This plate closes the motor end of a 135 mm wide slide bed, carries the motor and supports the cover; heights are from the bed's underside, widths from its centreline. The bed's end has M4 threads at ±62.5 mm, 6.5 and 37 mm up, and a trough 52 mm wide with its floor at 10 mm; the NEMA 23 motor (57 mm square, 38.1 mm pilot, holes on a 47.14 mm square, 2 N m) has its axis at 36 mm and its face 12 mm out from the bed, in line with a screw borne in that trough. The cover has 3 mm skirts down to 51 mm, ledges at 67 mm and a crown with its underside at 71 mm within ±31 mm, and M3 screws hold it at ±53.5 mm, 9 mm out; a panel socket (25 mm flange, M3 on a 19 mm square, 10 mm nose 4.5 mm long) must face outward beside the motor, and 300 plates are needed a year.

Alignment decides this part: the motor must line up with a screw that is located by the trough. A pilot 51.94 mm wide and 3 mm long enters the trough with 0.06 mm play, and it is cut in the same holding as the 38.1 mm motor bore. The M4 screws only clamp.

I mill it from 6061 plate, 15 mm thick plus the pilot, and anodise it. The motor sits in a 58 mm pocket 3 mm deep, which puts its face 12 mm from the bed and leaves room for 8.2 mm of M4 thread. The 2 N m puts only 2 / (4 x 0.033) = 15 N on each screw.

The upper edge follows the cover's inside: ledges at 67 mm with tapped M3 holes, a crown 0.2 mm below the cover's, and sides cut back to clear the skirts by 0.4 mm.

The socket's nose is shorter than the plate is thick, so a 27 mm pocket from inside leaves a 5 mm wall. The mouth then lies 0.5 mm below the outer face.

CAD program (CadQuery, mm):

```python
"""Motor plate."""

import cadquery as cq

PITCH = {2.5: 0.45, 3: 0.5, 4: 0.7, 5: 0.8, 6: 1, 8: 1.25}
TAP_DRILL = {2.5: 2.05, 3: 2.5, 4: 3.3, 5: 4.2, 6: 5, 8: 6.8}
CLEAR = {2.5: 2.9, 3: 3.4, 4: 4.5, 5: 5.5, 6: 6.6}
CBORE = {2.5: 5, 3: 6, 4: 7.5, 5: 9.5}
LEAD_IN = 0.4  # chamfer at the mouth of a seat


def grid(xs, ys):
    return [(x, y) for x in xs for y in ys]


def both(v):
    return (-v, v)


LENGTH, WIDTH = 1340, 135
SIDE = WIDTH / 2
MOTOR_PLATE_T = 15
PAD_Z = 10
TROUGH_Y = 26
REGISTER_Y = TROUGH_Y - 0.03  # half the width of what sits in it
PORTS = grid(both(62.5), (6.5, 37))  # end plate screws (y, z)
PORT_SINK = 4.5
SKIRT_Z, COVER_Z, CROWN_Z = 51, 70, 73
CROWN_Y, CROWN_FOOT_Y = 31, 39
COVER_WALL, COVER_SHOULDER, SKIRT_T = 2, 3, 3
COVER_SEAT_Z = COVER_Z - COVER_SHOULDER
COVER_SCREW_X, COVER_SCREW_Y, COVER_THREAD = 664, 53.5, 7
COVER_PLAY = 0.2
AXIS_Z = 36  # motor and ball screw
MOTOR_FRAME = 57
MOTOR_PILOT = 38.1
MOTOR_HOLES = grid(both(47.14 / 2), both(47.14 / 2))  # NEMA 23
MOTOR_POCKET, MOTOR_POCKET_R, MOTOR_RECESS, MOTOR_SINK = 58, 5.2, 65, 3
MOTOR_RELIEFS, MOTOR_RELIEF_D = grid(both(MOTOR_FRAME / 2), both(MOTOR_FRAME / 2)), 6
MOTOR_THREAD = 8.2
PILOT_H, PILOT_L = 6, 3  # the motor plate's pilot in the trough
SOCKET_Y, SOCKET_Z, SOCKET_HOLE = -44, 39.5, 14
SOCKET_HOLES = grid(both(9.5), both(9.5))
SOCKET_POCKET, SOCKET_WALL = 27, 5  # from inside, so that the socket's mouth comes up to the plate's face


def symmetric(half):
    """The corners of the +u half, from the bottom up, and their mirror images."""
    return half + [(-u, v) for u, v in reversed(half)]


def oblong(length, width, radius, at, depth):
    """A block with rounded corners, from at (x, y, z) towards -x."""
    return cq.Workplane("YZ", origin=at).rect(length, width).extrude(-depth).edges("|X").fillet(radius)


def drill_depth(size, depth):
    return depth + 3 * PITCH[size]


def tapped(body, mouth, points, size, depth):
    body = body.copyWorkplane(mouth).pushPoints(points).hole(size, depth)
    return body.copyWorkplane(mouth).pushPoints(points).hole(TAP_DRILL[size], drill_depth(size, depth))


def seat(body, mouth, d):
    """A bore with a lead-in."""
    return body.copyWorkplane(mouth).pushPoints([(0, 0)]).cskHole(d, d + 2 * LEAD_IN, 90)


def plate_outline():
    """The plate's outline (y, z), before the rebates for the cover's skirts."""
    return symmetric([(SIDE, 0), (SIDE, COVER_SEAT_Z), (CROWN_FOOT_Y + 0.8, COVER_SEAT_Z), (CROWN_Y + 0.2, CROWN_Z - COVER_WALL - COVER_PLAY)])


PLATE_NECK_Y, PLATE_NECK_Z = SIDE - SKIRT_T - 2 * COVER_PLAY, SKIRT_Z - COVER_PLAY
PLATE_SCREW_X = COVER_SCREW_X - LENGTH / 2


def end_plate(thickness):
    """The outer face lies at x = 0."""
    crown_feet = cq.selectors.BoxSelector((-thickness, -SIDE + 5, COVER_SEAT_Z - 1), (0, SIDE - 5, COVER_SEAT_Z + 1))
    plate = (
        cq.Workplane("YZ")
        .polyline(plate_outline())
        .close()
        .extrude(-thickness)
        .edges("|X")
        .edges(crown_feet)
        .fillet(6)
        .edges("|X")
        .edges(">Z")
        .fillet(3)
        .edges("|X")
        .edges("<Z")
        .fillet(0.5)
    )
    rebates = (
        cq.Workplane("XY", origin=(0, 0, PLATE_NECK_Z))
        .pushPoints([(0, y) for y in both(PLATE_NECK_Y + 5)])
        .rect(4 * thickness, 10)
        .extrude(30)
    )
    plate = plate.cut(rebates)
    plate = plate.copyWorkplane(cq.Workplane("YZ")).pushPoints(PORTS).cboreHole(CLEAR[4], CBORE[4], PORT_SINK)
    cover_seat = cq.Workplane("XY", origin=(PLATE_SCREW_X, 0, COVER_SEAT_Z))
    return tapped(plate, cover_seat, [(0, y) for y in both(COVER_SCREW_Y)], 3, COVER_THREAD)


plate_pilot = (
    oblong(2 * REGISTER_Y, PILOT_H, 1, (-MOTOR_PLATE_T, 0, PAD_Z + PILOT_H / 2), PILOT_L)
    .faces("<X")
    .chamfer(LEAD_IN)
)
socket_pocket = oblong(SOCKET_POCKET, SOCKET_POCKET, 3.5, (-SOCKET_WALL, SOCKET_Y, SOCKET_Z), MOTOR_PLATE_T)
motor_pocket = oblong(MOTOR_POCKET, MOTOR_POCKET, MOTOR_POCKET_R, (0, 0, AXIS_Z), MOTOR_SINK)

plate = end_plate(MOTOR_PLATE_T).union(plate_pilot).cut(socket_pocket).cut(motor_pocket)

motor_face = cq.Workplane("YZ", origin=(0, 0, AXIS_Z))
plate = plate.copyWorkplane(motor_face).pushPoints([(0, 0)]).hole(MOTOR_RECESS, MOTOR_SINK)
plate = plate.copyWorkplane(motor_face).pushPoints(MOTOR_RELIEFS).hole(MOTOR_RELIEF_D, MOTOR_SINK)

motor_seat = cq.Workplane("YZ", origin=(-MOTOR_SINK, 0, AXIS_Z))
plate = seat(plate, motor_seat, MOTOR_PILOT)
plate = tapped(plate, motor_seat, MOTOR_HOLES, 4, MOTOR_THREAD)

socket_face = cq.Workplane("YZ", origin=(0, SOCKET_Y, SOCKET_Z))
plate = seat(plate, socket_face, SOCKET_HOLE)
plate = plate.copyWorkplane(socket_face).pushPoints(SOCKET_HOLES).hole(3)

result = plate
```
